- Purpose: shields people from the pulley and belt loop of a robot's vertical drive.
- Datum: front face of the drive's motor plate, z = 0 outward; x up; y away from the arm; y = 0 at the back of the straight belt.
- To cover: a pulley with its belt, radius 25, at (41, 79); two wheels of radius 27 at (38, 25) and (−43, 25). All end at z = 30 or less.
- The plate is 12.7 mm thick and can follow the cover's outline, but must hold screws at (−146 and −128, 13) and (82, 48 and 73). Its edge can be tapped M4.
- The belt runs straight up and down past y = 0 and below, and must stay free. A reducer stands behind the plate.
- The drive moves sideways at up to 1.5 m/s. Warm, dusty shop. 400 needed yearly.

The parts to hide make a large round at the pulley and a narrow foot down to the lower screws, so the outline is a figure nine. A 66 mm radius round (33, 68) takes in the pulley and the upper screws. The foot runs down to x = −165.

ABS is vacuum formed over a simple tool, which suits 400 a year. The walls are 3 mm and lean 3°, with a 10 mm radius round the front. The cover is 55 mm deep and leaves 10 mm in front of the wheels.

The side toward the arm is cut away at y = 2, so the straight belt passes outside. This leaves the places where the belt runs onto the two wheels, at y = 0, open toward the arm. The arm's face is at y = −22, and a finger fits into the 24 mm between. The cover alone is therefore no guard: the robot may run only behind an interlocked guard, and a hand-crush warning label (ISO 7010 W024) is stuck on the cover's front beside this edge. It is a yellow triangle of 50 mm a side, on laminated polyester film that can be wiped free of dust, and its middle is at (0, 30), level with the gap between the two wheels. It is in full view while the arm is up; when the arm is down, its cable chain hangs in front of the label. The back is open and slips over the motor plate, stopping 1 mm short of its rear face. Three M4 screws enter the plate's edge: on the round's side away from the arm, at the foot and on the narrow part's side.

The model, in CadQuery:

```python
"""Lift cover. Covers the lift drive; open toward the arm and behind."""

import math
import cadquery as cq

PLATE = 12.7
CLEAR = {3: 3.4, 4: 4.5, 5: 5.5, 6: 6.6, 8: 9, 10: 11}
DRAFT, SHELL_T = 3, 3
LEAN = math.tan(math.radians(DRAFT))
COWL_EYE, COWL_R, COWL_NECK, COWL_FOOT, COWL_SHOULDER, COWL_EDGE = (33, 68), 66, 76, -165, 73, 10  # the cover of the lift drive, in its drive's frame
COWL_RIM, COWL_DEPTH, COWL_OPEN = -PLATE + 1, 55, 2
COWL_SCREW_Z = -PLATE / 2 + 1
COWL_LEAN = LEAN * (COWL_SCREW_Z - COWL_RIM)
COWL_SCREW_D, COWL_SCREW_GRIP = 4, SHELL_T + 0.4
COWL_SCREWS = [
    (COWL_EYE[0], COWL_EYE[1] + COWL_R - COWL_LEAN, (0, 1)),
    (COWL_FOOT + COWL_LEAN, 26, (-1, 0)),
    (-100, COWL_NECK - COWL_LEAN, (0, 1)),
]


def cowl_outline(by, open_side):
    """The figure nine round the lift drive, set in by `by`."""
    x, y = COWL_EYE
    r = COWL_R - by
    corner_r, neck_r, shoulder_r = 26, 20, 6

    # centres of the hollow fillets, from the eye
    neck_dy = COWL_NECK + neck_r - y
    neck_dx = -math.sqrt((COWL_R + neck_r) ** 2 - neck_dy**2)
    shoulder_dx = COWL_SHOULDER + shoulder_r - x
    shoulder_dy = -math.sqrt((COWL_R + shoulder_r) ** 2 - shoulder_dx**2)

    # where they run into the round
    neck_k = r / (COWL_R + neck_r)
    shoulder_k = r / (COWL_R + shoulder_r)
    neck_end = (x + neck_dx * neck_k, y + neck_dy * neck_k)
    shoulder_end = (x + shoulder_dx * shoulder_k, y + shoulder_dy * shoulder_k)

    return (
        cq.Workplane("XY", origin=(0, 0, COWL_RIM))
        .moveTo(COWL_FOOT + by, open_side)
        .lineTo(COWL_SHOULDER - by, open_side)
        .lineTo(COWL_SHOULDER - by, y + shoulder_dy)
        .tangentArcPoint(shoulder_end, relative=False)
        .threePointArc((x, y + r), neck_end)
        .tangentArcPoint((x + neck_dx, COWL_NECK - by), relative=False)
        .lineTo(COWL_FOOT + corner_r, COWL_NECK - by)
        .tangentArcPoint((COWL_FOOT + by, COWL_NECK - corner_r), relative=False)
        .close()
    )


def cowl_body(wall):
    return (
        cowl_outline(wall, -25 - wall)
        .extrude(COWL_DEPTH - wall, taper=DRAFT)
        .faces(">Z")
        .edges("not <Y")
        .fillet(COWL_EDGE - wall)
    )


cowl = cowl_body(0).cut(cowl_body(SHELL_T))

# the open side
cowl = cowl.cut(cq.Workplane("XY").box(400, 50, 200).translate((0, COWL_OPEN - 25, 0)))

# clearance holes, square to the leaning walls
for x, y, way in COWL_SCREWS:
    seat = cq.Plane(origin=(x, y, COWL_SCREW_Z), normal=(*way, LEAN))
    cowl = cowl.cut(
        cq.Workplane(seat)
        .workplane(offset=-COWL_SCREW_GRIP)
        .circle(CLEAR[COWL_SCREW_D] / 2)
        .extrude(COWL_SCREW_GRIP + 1)
    )

# A hand-crush warning label, 50 a side, is stuck on the front at (0, 30), beside the open edge.
result = cowl
```
